In a toy car's shock absorber, this part joins the lower foot to the damping inside the cylinder. Datum: the foot's seat, z upward.

- Foot: M2 thread from z −3 to 0. A rubber ring, 2.5 mm inside and 1 mm thick, lies on the seat.
- Cylinder: 4.76 mm bore, narrowing to 4.70 in its lowest 0.5 mm; 1.2 mm floor with a 2.6 mm hole.
- Fully extended, the top of that floor is at z 10.5. The cylinder then moves down 8.3 mm.
- Fully compressed, the bore is closed at z 13.6.
- Damping: a grease film of 0.03 mm. Nothing may jam at full extension.
- Pull at full extension: 18 N.
- The part is reachable only from the cylinder's open top when it is fastened.
- 80 a year.

Rod and piston are one piece, turned from 303 stainless, so there is no joint to loosen inside the cylinder. The steel doesn't rust where grease wears off.

The rod is 2.5 mm and runs in the 2.6 mm hole. The piston is 4.70 mm, which leaves the 0.03 mm film, and it spans z 10.5 to 13.1. That is 0.5 mm short of the closed end at full compression.

The lowest 0.6 mm of the piston is cut back to 4.5 mm. A full-size edge would wedge in the narrow end of the bore. A damping land of 1.9 mm remains, though the driver's slot breaks its upper 1 mm in two places.

Below the shoulder is an M2 thread with a 1.45 mm relief, so the shoulder seats squarely. At 18 N the relief sees 18 / 1.65 = 11 MPa. A slot in the piston's crown, 1.0 mm wide and 1 mm deep, takes a screwdriver through the open cylinder. The largest common blade that enters the 4.76 mm bore is 4 mm wide and 0.8 mm thick, and turns by only 3° in this slot. In a 1.6 mm slot it would rock by 12° and bear only on its corners, which can burr the piston.

The model, in CadQuery:

```python
"""Shock rod. Here z is measured from the eye at the foot's lower end, 6.4 mm below the foot's seat. A driver in the piston's slot tightens its M2 tip, with threadlocker, before the cylinder's top is closed."""

import cadquery as cq

SHOCK_STROKE = 8.3
SPRING_SEATS = (5.8, 7.4)
SHOCK_END = 1.2
ROD_D, ROD_THREAD, ROD_RELIEF, INSERT_L, BUMP_RING = 2.5, 2, (1.45, 1.1), 3, 1
PISTON_D, PISTON_L, DRIVER_SLOT = 4.7, 2.6, (1.0, 1)  # a film of damping grease round the piston is the damper; the slot fits a 0.8 x 4 mm blade
PISTON_RELIEF = (4.5, 0.6)  # diameter and length; it clears the end of the bore, which the reamer leaves small

FOOT_FLOOR = SPRING_SEATS[1] - BUMP_RING  # the rod's shoulder seats here, and the bump ring lies round it
ROD_TIP = FOOT_FLOOR - INSERT_L
PISTON_Z = SPRING_SEATS[1] + SHOCK_STROKE + SHOCK_END
ROD_PROFILE = [
    (0, ROD_TIP),
    (ROD_THREAD / 2 - 0.3, ROD_TIP),
    (ROD_THREAD / 2, ROD_TIP + 0.3),
    (ROD_THREAD / 2, FOOT_FLOOR - ROD_RELIEF[1]),
    (ROD_RELIEF[0] / 2, FOOT_FLOOR - ROD_RELIEF[1]),
    (ROD_RELIEF[0] / 2, FOOT_FLOOR),
    (ROD_D / 2, FOOT_FLOOR),
    (ROD_D / 2, PISTON_Z),
    (PISTON_RELIEF[0] / 2, PISTON_Z),
    (PISTON_RELIEF[0] / 2, PISTON_Z + PISTON_RELIEF[1]),
    (PISTON_D / 2, PISTON_Z + PISTON_RELIEF[1] + (PISTON_D - PISTON_RELIEF[0]) / 2),
    (PISTON_D / 2, PISTON_Z + PISTON_L),
    (0, PISTON_Z + PISTON_L),
]

result = (
    cq.Workplane("XZ")
    .polyline(ROD_PROFILE)
    .close()
    .revolve(360, (0, 0, 0), (0, 1, 0))
    .faces(">Z")
    .workplane(origin=(0, 0, 0))
    .rect(DRIVER_SLOT[0], 2 * PISTON_D)
    .cutBlind(-DRIVER_SLOT[1])
)
```
